The lower half of a survey drone's nose pod encloses a downward-looking camera. Positions are from the nose tip: aft, sideways, down.

- An upper shell meets it at the level of the nose tip and is glued on.
- The wing enters from behind, above a level 15.5 mm down.
- The pod ends 146 mm aft. There a 1 mm hatch tongue, 128 mm wide, lies 8 mm inside it.
- The camera's cradle is 125 mm wide over its cheeks. Its four M3 inserts face down at 54 and 130 mm aft, 47 mm either side; the screws also hold two skids.
- Lens axis: 108 mm aft, 12 mm left; lens face 44 mm down. It needs a clear opening of at least 36 mm, closed by a glass disc 50 mm across and 1 mm thick.
- Lowest point: 55 mm down.
- Grass, dust, knocks in landing. The outside shows.
- 300 a year.

This is a thin, curved shell that shows, and its surface is worth a mould even at 300 a year, so I choose injection-moulded ABS with a 1.3 mm wall, 1.5 mm at the sides. ABS is tough enough for knocks and glues well to the upper shell.

The floor lies 47.5 mm down. Its inner face is then at 46.2 mm, and the 1 mm glass on it stays 1.2 mm clear of the lens. The window is 40 mm across, which leaves the 50 mm disc a 5 mm ledge all round for tape.

The sides lean 3 degrees so that the shell leaves the mould, and they meet the floor in 10 mm corners. Behind the curved rim the sides step down to 15.5 mm, where the wing comes in.

At the bow a lip about 90 mm wide stands 3 mm above the joint, inside the upper shell. It locates that shell and gives the glue a second face. It stands about 0.1 mm clear of that shell's wall at the joint, and its foot is solid with the lower wall right up to that level. A foot that met the wall only 1 mm lower would leave a slit about 0.1 mm wide and 1 mm deep, which no mould can form. Four 3.4 mm holes pass the M3 screws, so the skids' load goes into the cradle and not into the thin floor alone.

The model, in FreeCAD:

```python
"""Pod chin."""

import math

import FreeCAD as App
import Part
from FreeCAD import Vector

HALF_SPAN = 455  # to the winglet seam
LE_ROOT, LE_SWEEP = -5, 31  # where the leading edge, drawn on, meets the centreline
TE_ROOT, TE_SWEEP = 297, 26.2
BLEND = 100  # inside this offset the two panels flow into each other
THICK, CAMBER, TAIL = 0.105, 0.14, 3  # reflexed section, 11% thick with its trailing edge
REFLEX = (0.8, 0.5)  # the part of the chord at which the camber line dips under it, at the root and at the seam
WASHOUT, TWIST_AT = 3, 0.3
POD_WALL, POD_GAP, POD_BOW, POD_END = 1.3, 0.3, 430, 146
POD_NOSE = [(58, 38), (39, 35.5), (24, 30), (10, 21.5), (2.5, 12), (0, 0), (2.5, -15), (10, -32), (22, -43.5), (36, -48.5), (50, -50)]  # side view
POD_RIM, POD_RIM_SLOPE = [(101, 52.3), (77, 79), (64, 88.7), (40, 93.6), (0, 95)], 0.42
POD_TOP = [((0, 51, 37.4), (0, 73, 29), (0, 95)), ((22, 50.3, 37.1), (26, 72.5, 28.8), (30, 94.3)), ((37, 48.7, 36.7), (44, 70.5, 28), (52, 92.5)),
           ((45, 45.7, 36), (54.5, 66.5, 26.3), (66, 88)), ((49, 38.5, 34.3), (61, 59, 23.5), (77, 79)), ((51, 26, 29.6), (66, 48.5, 18.5), (88, 67)),
           ((52, 10.5, 17), (70, 37.5, 10), (96.5, 57.5))]
POD_EDGE = ((52.5, 3.2, 0), (73, 31.3, 0), (101, 52.3, 0))
POD_UNDER = [((51, 6, -10), (70.5, 35, -8), (96.5, 57.5)), ((47, 12, -18), (65, 45, -14), (88, 67)), ((38, 18, -22), (54, 56, -17), (72, 84)),
             ((20, 20, -23), (30, 60, -18), (40, 93.5)), ((0, 20, -23), (0, 60, -18), (0, 95))]
BELLY_Z, BELLY_HALF, BELLY_R, BELLY_DRAFT = -47.5, 66, 10, 3
CHIN_ROWS = [(-5, 47), (10, 54), (25, 62.5), (40, 65.6), *((y, BELLY_HALF) for y in range(55, POD_END + 15, 15))]  # station, half-width
CHIN_TOP, CHIN_STEP = -4, -15.5
CHIN_LIP, LIP_ARC = [(0.8, 0), (1.4, 0), (1.65, 3), (2.5, 3), (2.75, -12), (2.1, -12)], 12  # its foot is solid with the wall up to the joint, with no slit to mould
WINDOW_D = 40
CAMERA_Y = 108
LENS_X = 12
SKID_X = 47
SKID_Y = (54, 130)
SEAT_Z = -8
TRAY_T = 1
SIDES = (1, -1)  # left, right
TRAY_Z = SEAT_Z - TRAY_T
BOW = (Vector(0, POD_BOW, 0), Vector(0, 0, 1))  # the nose is curved about it
SKID_SCREWS = [(side * SKID_X, y) for side in SIDES for y in SKID_Y]


def tan(degrees):
    return math.tan(math.radians(degrees))


def both_sides(points):
    return [*points, *((-x, y) for x, y in reversed(points) if x)]


def spline(points, **options):
    curve = Part.BSplineCurve()
    curve.interpolate(Points=points, **options)
    return curve.toShape()


def faired(rows, count=16):
    """Rows at even steps on a fair curve through the given ones, so that a loft through them does not ripple."""
    padded = [tuple(2 * a - b for a, b in zip(*rows[:2])), *rows, tuple(2 * b - a for a, b in zip(*rows[-2:]))]
    for step in range(count):
        at = step * (len(rows) - 1) / (count - 1)
        k = min(int(at), len(rows) - 2)
        t = at - k
        yield [b + t * ((c - a) + t * (2 * a - 5 * b + 4 * c - d + t * (3 * (b - c) + d - a))) / 2 for a, b, c, d in zip(*padded[k:k + 4])]


def wing_row(x):
    """Leading edge, chord, rise of the leading edge, slope of the chord, thickness, camber, trailing edge and reflex at an offset."""
    out = abs(x) if abs(x) >= BLEND else (x * x / BLEND + BLEND) / 2
    front = LE_ROOT + out * tan(LE_SWEEP)
    chord = TE_ROOT + out * tan(TE_SWEEP) - front
    outward = (out - BLEND / 2) / (HALF_SPAN - BLEND / 2)
    slope = tan(WASHOUT) * outward
    return front, chord, -slope * TWIST_AT * chord, slope, THICK * chord, CAMBER * chord, TAIL, REFLEX[0] + (REFLEX[1] - REFLEX[0]) * outward


def section_point(row, part, side):
    """Station and height at that part of the chord, on the upper (1) or lower (-1) face."""
    front, chord, rise, slope, thick, camber, tail, reflex = row
    half = 5 * thick * (0.2969 * part ** 0.5 - 0.126 * part - 0.3516 * part ** 2 + 0.2843 * part ** 3 - 0.1036 * part ** 4) + tail * part / 2  # NACA four-digit thickness
    return front + part * chord, rise + slope * part * chord + camber * part * (1 - part) * (reflex - part) + side * half


def skin_z(x, y, side=1):
    row = wing_row(x)
    return section_point(row, (y - row[0]) / row[1], side)[1]


def skirt_rays():
    """Lines from the crease to the rim, all round the pod."""
    lift = POD_GAP + POD_WALL

    def on_wing(x, y, side):
        steep = math.hypot(1, skin_z(x + 0.5, y, side) - skin_z(x - 0.5, y, side), skin_z(x, y + 0.5, side) - skin_z(x, y - 0.5, side))
        return x, y, skin_z(x, y, side) + side * lift * steep

    half = [*((a, b, on_wing(*c, 1)) for a, b, c in POD_TOP), POD_EDGE, *((a, b, on_wing(*c, -1)) for a, b, c in POD_UNDER)]
    half = [[Vector(*p) for p in ray] for ray in half]
    return half + [[Vector(-p.x, p.y, p.z) for p in ray] for ray in half[-2:0:-1]]


def skirt(wall):
    """The pod's skirt, or with a wall the room inside it, drawn on past the crease and the rim and closed there."""
    rays = skirt_rays()

    def on_ray(ray, t):
        return ray[0] * ((2 * t - 1) * (t - 1)) + ray[1] * (4 * t * (1 - t)) + ray[2] * (t * (2 * t - 1))

    def loop(t):
        points = [on_ray(ray, t) for ray in rays]
        inward = [(on_ray(ray, t + 0.01) - points[k]).cross(points[(k + 1) % len(rays)] - points[k - 1]).normalize() for k, ray in enumerate(rays)]
        return [p + n * wall for p, n in zip(points, inward)]

    def wire(points):
        return Part.Wire([spline(points, PeriodicFlag=True, Parameters=[float(k) for k in range(len(points) + 1)])])

    loops = [loop(t) for t in (-0.15, 0.25, 0.65, 1.05)]
    front, rear = ([Vector(p.x, y, p.z) for p in points] for points, y in ((loops[0], -20), (loops[-1], POD_END + 20)))
    sides = [Part.makeLoft([wire(points) for points in run], False, len(run) == 2, False, 8) for run in ([front, loops[0]], loops, [loops[-1], rear])]
    skin = Part.Compound([Part.Face(wire(front)), *(face for side in sides for face in side.Faces), Part.Face(wire(rear))])
    skin.sewShape()
    solid = Part.Solid(skin.Shells[0])
    if not solid.isValid():
        solid.fix(1e-6, 1e-7, 1e-3)
    return solid


def belly_section(y, half, bottom, radius, top):
    """A drafted, round-cornered section of the chin; half is its half-width 9 mm below the nose tip."""
    def width(z):
        return half + (z - TRAY_Z) * tan(BELLY_DRAFT)

    turn = 90 - BELLY_DRAFT
    centre_x, centre_z = width(bottom) - radius * tan(turn / 2), bottom + radius
    angles = [math.radians(a) for a in (-90, -90 + turn / 2, -BELLY_DRAFT)]
    corner = [(centre_x + radius * math.cos(a), centre_z + radius * math.sin(a)) for a in angles]
    p = [Vector(x, y, z) for x, z in both_sides([*corner, (width(top), top)])]
    return Part.Wire([
        Part.Arc(p[0], p[1], p[2]).toShape(),
        Part.LineSegment(p[2], p[3]).toShape(),
        Part.LineSegment(p[3], p[4]).toShape(),
        Part.LineSegment(p[4], p[5]).toShape(),
        Part.Arc(p[5], p[6], p[7]).toShape(),
        Part.LineSegment(p[7], p[0]).toShape(),
    ])


def pod_body(wall):
    """The pod's outside, or with a wall the room in it, drawn on past its mouth."""
    profile = spline([Vector(0, y, z) for y, z in POD_NOSE])
    curve = profile.Curve
    steps = [curve.parameterAtDistance(curve.length() * k / 16) for k in range(17)]
    points = [profile.valueAt(u) + Vector(1, 0, 0).cross(profile.tangentAt(u)) * wall for u in steps]
    start, end = points[0], points[-1]
    back = Part.makePolygon([end, Vector(0, 200, end.z), Vector(0, 200, start.z), start])
    nose = Part.Face(Part.Wire([spline(points), *back.Edges])).revolve(*BOW, 360)

    sections = [belly_section(y, half - wall * 1.15, BELLY_Z + wall, BELLY_R - wall, CHIN_TOP) for y, half in faired(CHIN_ROWS)]
    belly = Part.makeLoft(sections, True, False, False, 8)
    return belly.fuse(skirt(wall)).common(nose.rotated(*BOW, 180))


def behind_rim():
    """Where the pod is cut back to let the wing in."""
    def at(x, y):
        return Vector(x, y, CHIN_STEP)

    points = [at(x, y) for x, y in both_sides(POD_RIM[2:])]
    rim = spline(points, InitialTangent=Vector(-1, POD_RIM_SLOPE, 0), FinalTangent=Vector(-1, -POD_RIM_SLOPE, 0))
    flanks = []
    for end, side in ((points[0], 1), (points[-1], -1)):
        tip, bend = (at(side * x, y) for x, y in POD_RIM[:2])
        flank = spline([bend, end], InitialTangent=bend - tip, FinalTangent=Vector(-side, POD_RIM_SLOPE, 0))
        around = Part.makePolygon([bend, tip + (tip - bend) * 0.5, at(side * 120, POD_END + 30), at(0, POD_END + 30)])
        flanks.append([flank, *around.Edges])
    left, right = flanks
    return Part.Face(Part.Wire([*reversed(left), rim, *right])).extrude(Vector(0, 0, 60))


def pod_shell():
    """The pod's wall below the joint, open at its mouth"""
    below = Part.makeBox(400, POD_END + 50, 100, Vector(-200, -50, -100))
    return pod_body(0).common(below).cut(pod_body(POD_WALL)).cut(behind_rim())


def chin_lip():
    """Stands up inside the upper shell, which it locates and is glued to"""
    points = [Vector(0, y, z) for y, z in CHIN_LIP]
    lip = Part.Face(Part.makePolygon([*points, points[0]])).revolve(*BOW, LIP_ARC)
    return lip.rotated(*BOW, -LIP_ARC / 2)


def belly_holes():
    """The lens's window and the skid screws"""
    return [((LENS_X, CAMERA_Y), WINDOW_D), *((at, 3.4) for at in SKID_SCREWS)]


chin = pod_shell().fuse(chin_lip()).removeSplitter()
for at, d in belly_holes():
    chin = chin.cut(Part.makeCylinder(d / 2, 4, Vector(*at, BELLY_Z - 2)))

result = chin
Part.show(result)
```
